The plate is the sole and forefoot spring of a prosthetic ankle, and 20 are needed a year. Measured from the ankle axis, x forward, an ankle bracket rests on it 20 mm below the axis, from x = -25.5 to 67 mm and 21 mm to each side. The bracket has M5 threads for countersunk screws at (-17, ±11) and (0, 0). At (25, 0) an M5 screw comes down into a nut with a 7.9 mm neck and a head 2 mm thick, 13 mm in diameter with flats 9.9 mm apart. The foot shell leaves room from x = -45 to 195 mm, 80 mm wide and down to 33 mm below the axis. The ground pushes with 1,000 N up to 180 mm ahead of the axis, and with 1,800 N in a stumble. The wearer stands on heel and ball, in dry conditions.

The section at the bracket's front edge decides the plate. There 1,000 N at the toe has a lever of 113 mm. A plate 7 mm thick and 56 mm wide has 456 mm³, so it sees 250 MPa, and 450 MPa in a stumble. Both are below the yield of 7075-T6, about 500 MPa.

Milling from plate stock needs no mould for 20 pieces. The forefoot thins to 6 mm at the ball, where the lever is only 45 mm. Its underside dips 3 mm there and rises again to the toe, so the foot stands on heel and ball. The outline widens from 51 mm at the heel to 69 mm at the ball.

Three countersinks hold the screw heads 0.3 mm below the sole. The fourth hole ends in a pocket 10 mm wide and 2.3 mm deep, which keys the nut's flats so that it can be tightened from above, and sinks its head as well. The pocket is 18 mm long, because the round ends of a 16 mm one would foul the head's four corners by 0.1 mm.

The model, in build123d:

```python
"""Foot plate. The foot's spring. x and y run from the ankle axis; z = 0 is the sole under the heel, 27 mm below that axis, and z points up."""

from collections import namedtuple
from build123d import *

Turned = namedtuple("Turned", "outer inner grooves recesses", defaults=((), (), ()))
CLEAR = {1.6: 1.8, 2: 2.2, 2.5: 2.7, 3: 3.4, 5: 5.5}
PLATE_T, BALL_T, BALL_DROP, TOE_LIFT = 7, 6, 3, 3
HEEL_X, TAPER_X, BALL_X, TOE_X = -36, 68, 135, 180
PLATE_EDGE = [(HEEL_X, 25.5, 12), (72, 28, 200), (148, 36, 48), (TOE_X, 19, 30)]
SOLE_SCREWS = [(-17, -11), (-17, 11), (0, 0)]
TOP_SCREW = (25, 0)
SOLE_SINK, SINK_D = 0.3, 11.2
NUT_POCKET = (18, 10, 2.3)  # long enough for its round ends to clear the corners of the nut's head


def outline(corners):
    """A polygon whose corners (x, y, radius) are rounded."""
    with BuildSketch() as sketch:
        with BuildLine():
            Polyline(*[c[:2] for c in corners], close=True)
        make_face()
        for x, y, r in corners:
            if r:
                fillet(sketch.vertices().sort_by_distance((x, y, 0))[0], r)
    return sketch.sketch


def discs(places, d):
    with BuildSketch() as sketch:
        with Locations(*places):
            Circle(d / 2)
    return sketch.sketch


def slot(at, length, width, heading=0):
    with BuildSketch() as sketch:
        with Locations(at):
            SlotOverall(length, width, rotation=heading)
    return sketch.sketch


def half_section(shape):
    """What a turned shape is revolved from."""
    inner = list(shape.inner)
    closing = inner[::-1] if inner else [(0, shape.outer[-1][1])]
    if not inner or inner[0][0] == 0:
        closing.append((0, shape.outer[0][1]))
    with BuildSketch(Plane.XZ) as sketch:
        Polygon(*[(d / 2, z) for d, z in [*shape.outer, *closing]], align=None)
        for cuts, side in ((shape.grooves, Align.MIN), (shape.recesses, Align.MAX)):
            for d, z, width in cuts:
                with Locations((d / 2, z)):
                    Rectangle(d / 2, width, align=(side, Align.CENTER), mode=Mode.SUBTRACT)
    return sketch.sketch


def upright(sketch, z0, z1, mode=Mode.ADD):
    """Extrudes a plan view from z0 to z1."""
    extrude(Plane.XY.offset(z0) * sketch, abs(z1 - z0), dir=(0, 0, z1 - z0), mode=mode)


def bore_z(places, d, z0, z1):
    upright(discs(places, d), z0, z1, Mode.SUBTRACT)


def hole(mouths, way, profile):
    """Holes of a profile (diameter, depth) that enter at the mouths along way."""
    section = half_section(Turned(profile))
    for mouth in mouths:
        revolve(Plane(mouth, z_dir=way) * section, Axis(mouth, way), mode=Mode.SUBTRACT)


def at_z(places, z):
    return [(x, y, z) for x, y in places]


UP = (0, 0, 1)


def plate_outline():
    return outline([(x, -y, r) for x, y, r in PLATE_EDGE] + PLATE_EDGE[::-1])


def plate_line(rear, ball):
    """Top or sole of the forefoot, as three arcs: down from just ahead of the bracket to the ball, and up to the toe."""
    with BuildLine() as line:
        fall = TangentArc((TAPER_X, rear), ((TAPER_X + BALL_X) / 2, (rear + ball) / 2), tangent=(1, 0))
        TangentArc(fall @ 1, (BALL_X, ball), tangent=fall % 1)
        TangentArc((BALL_X, ball), (TOE_X + 2, ball + TOE_LIFT), tangent=(1, 0))
    return line.line


with BuildPart() as plate:
    with BuildSketch(Plane.XZ):
        with BuildLine():
            Polyline((TAPER_X, PLATE_T), (HEEL_X - 1, PLATE_T), (HEEL_X - 1, 0), (TAPER_X, 0))
            add(plate_line(0, -BALL_DROP))
            add(plate_line(PLATE_T, BALL_T - BALL_DROP))
            Line((TOE_X + 2, TOE_LIFT - BALL_DROP), (TOE_X + 2, TOE_LIFT - BALL_DROP + BALL_T))
        make_face()
    extrude(amount=40, both=True)
    upright(plate_outline(), -BALL_DROP - 1, PLATE_T + 1, Mode.INTERSECT)
    hole(at_z(SOLE_SCREWS, 0), UP, [(SINK_D + 2 * SOLE_SINK, 0), (CLEAR[5], SOLE_SINK + (SINK_D - CLEAR[5]) / 2), (CLEAR[5], PLATE_T)])
    bore_z([TOP_SCREW], 8, 0, PLATE_T)
    upright(slot(TOP_SCREW, *NUT_POCKET[:2]), 0, NUT_POCKET[2], Mode.SUBTRACT)

result = plate.part
```
